This part carries the coil of an ignition pickup and holds the magnetic pieces in line until a plastic body is moulded round them all.

Datum: the pickup's axis y, forward positive.
- Steel pole pin, 4 mm, from y -5.6 to 6.8, with a head 5.6 x 1.2 mm behind.
- Disc magnet, 6 x 3 mm, against the head, ending at y = -9.8.
- Flat steel yoke, 1.5 mm thick, from y -9.8 to -12.4, crossing behind the magnet and touching it. The bobbin must hold onto it.
- Coil: 850 turns of 0.06 mm wire, 90 to 140 Ω, taped, at most 8 mm across.
- Two 1.1 mm solder posts, 7.6 mm apart at y = -4.25, pressed 2.8 mm into one side.
- The later body's front is at y = 6 and ±4.8 mm high round the coil.
- Moulding heat and pressure, then 130 °C.
- 20,000 a year.

Everything is lined up on one axis, so the bobbin is a spool with a cup behind it, injection moulded in PBT-GF30. It is parted through the axis, and a single slide forms pin bore, cup and slot.

The barrel is 5.9 mm across. Its bore is 4.16 mm at the front and opens at 0.6° toward the back, leaving at least 0.75 mm of wall. The winding space is 6.8 mm long. At a mean turn of 21.7 mm, 850 turns make 18.4 m of wire, about 112 Ω.

The rear cheek is 2.7 mm thick because it holds the posts, with 0.8 mm of plastic either side of each hole; the front one needs only 0.9 mm. The cup's 6.2 mm bore takes pin head and magnet. Behind it a 1.46 mm slot grips the 1.5 mm yoke. The slot starts 0.2 mm ahead of the magnet's rear face, so steel meets magnet before it meets plastic.

CAD program (OpenSCAD, mm):

```openscad
// Bobbin.

$fn = 96;

DRAFT = 0.6;
BRACKET_T = 1.5;
POLE_D = 4;
POLE_HEAD = [5.6, 1.2];
MAGNET_L = 3;
BOBBIN_Y = [-5.6, 4.8];
BOBBIN_W = [14, 11];
BOBBIN_H = 4;
BOBBIN_D = 5.9;
CHEEKS = [2.7, 0.9];  // rear and front cheek
// the bobbin's cup holds the magnet, and its slot is pushed onto the bracket's yoke
CUP_W = 10;
CUP_Y = -11.8;
CUP_BORE = 6.2;
SLOT_GRIP = 0.04;
SLOT_RELIEF = 0.2;
POLE_PLAY = 0.16;
POST_GRIP = 0.01;  // the posts' knurl bites 0.2 more
POST_D = 1.1;
POST_IN = 2.8;
POST_X = 3.8;
MAGNET_Y = BOBBIN_Y[0] - POLE_HEAD[1] - MAGNET_L;
POST_Y = BOBBIN_Y[0] + CHEEKS[0] / 2;
BOBBIN_L = BOBBIN_Y[1] - BOBBIN_Y[0];
EPS = 0.01;

// A block from y[0] to y[1] that tapers both ways from z = 0.
module drafted(width, y, height, draft = DRAFT) {
    size = [width, y[1] - y[0]];
    inset = 2 * height * tan(draft);
    translate([0, (y[0] + y[1]) / 2, 0])
        hull()
            for (m = [0, 1])
                mirror([0, 0, m])
                    linear_extrude(height, scale = [1 - inset / size[0], 1 - inset / size[1]])
                        square(size, center = true);
}

// Places its children at y, facing the cup's open end.
module across(y) {
    translate([0, y, 0]) rotate([90, 0, 0]) children();
}

// A bore that widens with depth.
module drafted_bore(d, depth, draft = DRAFT) {
    cylinder(h = depth, r1 = d / 2, r2 = d / 2 + depth * tan(draft));
}

module spool() {
    drafted(CUP_W, [CUP_Y, POST_Y], BOBBIN_H);
    drafted(BOBBIN_W[0], [BOBBIN_Y[0], BOBBIN_Y[0] + CHEEKS[0]], BOBBIN_H);
    drafted(BOBBIN_W[1], [BOBBIN_Y[1] - CHEEKS[1], BOBBIN_Y[1]], BOBBIN_H);
    across(BOBBIN_Y[1]) cylinder(h = BOBBIN_L, d = BOBBIN_D);
}

module pole_bore() {
    across(BOBBIN_Y[1] + EPS) drafted_bore(POLE_D + POLE_PLAY, BOBBIN_L + 2 * EPS);
}

module cup_bore() {
    across(BOBBIN_Y[0]) drafted_bore(CUP_BORE, BOBBIN_Y[0] - CUP_Y + EPS);
}

module slot() {
    across(MAGNET_Y + SLOT_RELIEF)
        linear_extrude(BOBBIN_L)
            square([BOBBIN_W[0], BRACKET_T - SLOT_GRIP], center = true);
}

module post_holes() {
    for (x = [-POST_X, POST_X])
        translate([x, POST_Y, -BOBBIN_H - EPS])
            cylinder(h = POST_IN + 0.2 + EPS, d = POST_D - POST_GRIP);
}

difference() {
    spool();
    pole_bore();
    cup_bore();
    slot();
    post_holes();
}
```
